A track's idler runs in a sliding fork, and this is one of the fork's two side members. The fork's inner faces are 80 mm apart. Between them sits the idler's axle, held from each side by an M12 bolt whose flange is 26.6 mm across. At the other end the members join a cross plate 12 mm thick and 44 mm high, on the same centreline, its far face 125 mm from the axle. The track frame's top lies 25 mm below the axle's centre, and the fork slides over it. The belt's upper run leaves the idler level and its lower run slopes down at 34 degrees toward the frame, so the belt loads the fork with 3 kN along its length and 0.92 kN downward, half on each side. It works in mud; 600 are needed a year.

The load runs mostly along the part, and its downward share bends the part on edge, where it is stiff, so a flat bar shape will do: mild steel 8 mm thick and 44 mm high, level with the cross plate. That leaves 3 mm above the track frame. The axle end is a half round of 22 mm radius about a 13 mm hole, and the square end reaches the cross plate's far face at 125 mm.

The outer face has two sunk panels, 30 mm high and 2 mm deep, 76 and 13 mm long. The longer one starts 22 mm from the axle, so the bolt's flange still lies on the full thickness. Across a panel 292 mm² remain, and 1.5 kN gives about 5 MPa. The downward 0.46 kN acts 113 mm from the cross plate's near face; its 52 N m on the panelled section's 2380 mm³ add 22 MPa. Together that is about 27 MPa, and mild steel yields at 235.

The outline and hole are laser-cut, the panels milled in one holding. Both legs are welded to the cross plate on a dummy axle, so that the holes line up.

CAD program (build123d, mm):

```python
"""Fork leg."""

import math
from build123d import *

THICK = 8
CLEAR = {3: 3.4, 4: 4.5, 5: 5.5, 6: 6.6, 8: 9, 10: 11, 12: 13, 16: 17.5}
AXLE_BOLT = 12
IDLER_X = -599
FORK_H = 44
FORK_END = -474
FORK_PANELS, FORK_PANEL, FORK_PANEL_R = [(22, 98), (106, 119)], (30, 2), 5  # sunk panels in the legs: their ends from the axle; height and depth


def circle_at(radius, angle):
    return radius * math.cos(math.radians(angle)), radius * math.sin(math.radians(angle))


def tangents(circles):
    """For circles (x, y, r) in anticlockwise order: the angle on each one's rim, in degrees, at which a taut band leaves it."""
    return [math.degrees(math.atan2(b[1] - a[1], b[0] - a[0]) - math.acos((a[2] - b[2]) / math.dist(a[:2], b[:2]))) for a, b in zip(circles, circles[1:] + circles[:1])]


def wrapped(circles):
    """The face inside a taut band round the circles; a radius of 0 is a corner."""
    leave = tangents(circles)
    rim = lambda c, angle: Vector(c[:2]) + circle_at(c[2], angle)
    with BuildSketch() as face:
        with BuildLine():
            for k, c in enumerate(circles):
                if c[2]:
                    CenterArc(c[:2], c[2], leave[k - 1], (leave[k] - leave[k - 1]) % 360)
                Line(rim(c, leave[k]), rim(circles[(k + 1) % len(circles)], leave[k]))
        make_face()
    return face.sketch


def plate(outline, thickness, *holes):
    """A flat piece on z = 0; each of holes is (diameter, places)."""
    with BuildPart() as piece:
        with BuildSketch():
            add(outline)
            for diameter, places in holes:
                with Locations(*places):
                    Circle(diameter / 2, mode=Mode.SUBTRACT)
        extrude(amount=thickness, dir=(0, 0, 1))
    return piece.part


def make_fork_blank():
    length = FORK_END - IDLER_X
    return plate(wrapped([(length, -FORK_H / 2, 0), (length, FORK_H / 2, 0), (0, 0, FORK_H / 2)]), THICK, (CLEAR[AXLE_BOLT], [(0, 0)]))


height, depth = FORK_PANEL
with BuildPart() as leg:
    add(make_fork_blank())
    with BuildSketch(Plane.XY.offset(THICK)):
        for start, end in FORK_PANELS:
            with Locations(((start + end) / 2, 0)):
                RectangleRounded(end - start, height, FORK_PANEL_R)
    extrude(amount=-depth, mode=Mode.SUBTRACT)

result = leg.part
```
